The crown of a steered wheel's fork joins the wheel's two side cheeks to a slewing ring above. Take the vertical swivel axis as datum, with the wheel straight ahead.

- The ring's inner race turns with you: bore 190 mm, outside 283, M16 threads on a 226 circle, tapped where you want them. Its underside lies 10 below that of the outer race.
- Its outer race stays fixed. Sixteen M16 socket screws on a 344 circle, starting 11.25° from straight behind, must be reachable from below by turning the steering, 52° one way and 39° the other.
- The cheeks are 25 thick, inner faces 110 each side. Between them is the only access to your own bolts, with the wheel let down: in place, its tyre reaches to 12 below the cheeks' tops.
- A 12 back plate stands 208 to 220 behind the axis, 66 each side at the top.
- A fixed edge lies 205 outboard of the axis.

Wheel load reaches 78 kN, plus steering torque. Yearly quantity 80.

The load should pass straight from ring to cheeks. The race's 283 diameter reaches 141 from the axis and the cheeks stand at 110 to 135, so they lie under the seat and the plate sees little bending at the sides.

I use 25 mm S355, laser-cut and welded to cheeks and back plate. The ring seat, 283.4 across and 2 deep, is milled only after welding. It is then flat, and it centres the race.

Twelve 17.5 holes lie in two arcs of six, at front and rear. All are within 90 of the middle line, so a socket fits between the cheeks. A 30 mm hole 172 behind the axis gives access to the outer screws: steering brings each over it or past the plate's edge.

The plate is 294 wide. Its front corners are rounded to 40, which keeps them within 197 of the axis and 8 from the fixed edge. Four small holes clamp it for milling.

The part in build123d (millimetres):

```python
"""Fork plate."""

from math import cos, radians, sin
from build123d import *

PLATE = 25
CHEEK_IN = 110
CHEEK_OUT = 110 + PLATE
FORK_REAR = 208
FORK_CROWN = 140
FORK_SINK = 2
FORK_BACK_T = 12
FORK_TAIL_HALF = 66
RING_RACE = 285
OUTER_PCD = 344
INNER_PCD = 226
KEY_HOLE = 30
CLAMP_D = 6.6
FORK_CLAMPS = [(x, y) for x in (-140, 140) for y in (-95, 95)]
CLEAR = {3: 3.2, 4: 4.5, 5: 5.5, 6: 6.6, 8: 9, 12: 13.5, 16: 17.5, 20: 22}
NZ = (0, 0, -1)
CUT = Mode.SUBTRACT


def outline(points, plane=Plane.XY):
    """A polygon; a third number rounds that corner."""
    with BuildSketch(plane) as sketch:
        with BuildLine():
            Polyline(*[p[:2] for p in points], close=True)
        make_face()
        for x, y, radius in (p for p in points if len(p) == 3):
            fillet(sketch.vertices().sort_by_distance((x, y, 0))[0], radius)
    return sketch.sketch


def circle_of(pcd, count, start=0):
    return [(pcd / 2 * cos(radians(start + 360 * k / count)), pcd / 2 * sin(radians(start + 360 * k / count))) for k in range(count)]


def holes(points, diameter):
    """Through holes along z."""
    with Locations(*points):
        Hole(diameter / 2)


def rod(start, way, diameter, length, mode=Mode.ADD):
    with Locations(Plane(start, z_dir=way)):
        Cylinder(diameter / 2, length, align=(Align.CENTER, Align.CENTER, Align.MIN), mode=mode)


INNER_BOLTS = [(x, y) for x, y in circle_of(INNER_PCD, 18, 10) if abs(y) < CHEEK_IN - 20]  # two arcs of six, where a socket fits between the cheeks
RING_PILOT = RING_RACE - 1.6

with BuildPart() as part:
    half = [(-155, -CHEEK_OUT - 12, 40), (FORK_CROWN - 10, -CHEEK_OUT - 12, 20), (FORK_REAR + FORK_BACK_T + 6, -FORK_TAIL_HALF, 10)]
    extrude(outline(half + [(x, -y, radius) for x, y, radius in reversed(half)]), PLATE)  # swings clear of the fixed edge
    rod((0, 0, PLATE), NZ, RING_PILOT, FORK_SINK, CUT)  # a flat seat that centres the slewing ring
    holes(FORK_CLAMPS, CLAMP_D)
    holes(INNER_BOLTS, CLEAR[16])
    holes([(OUTER_PCD / 2, 0)], KEY_HOLE)  # steering brings each screw of the outer ring over this hole or past the plate's edge

result = part.part
```
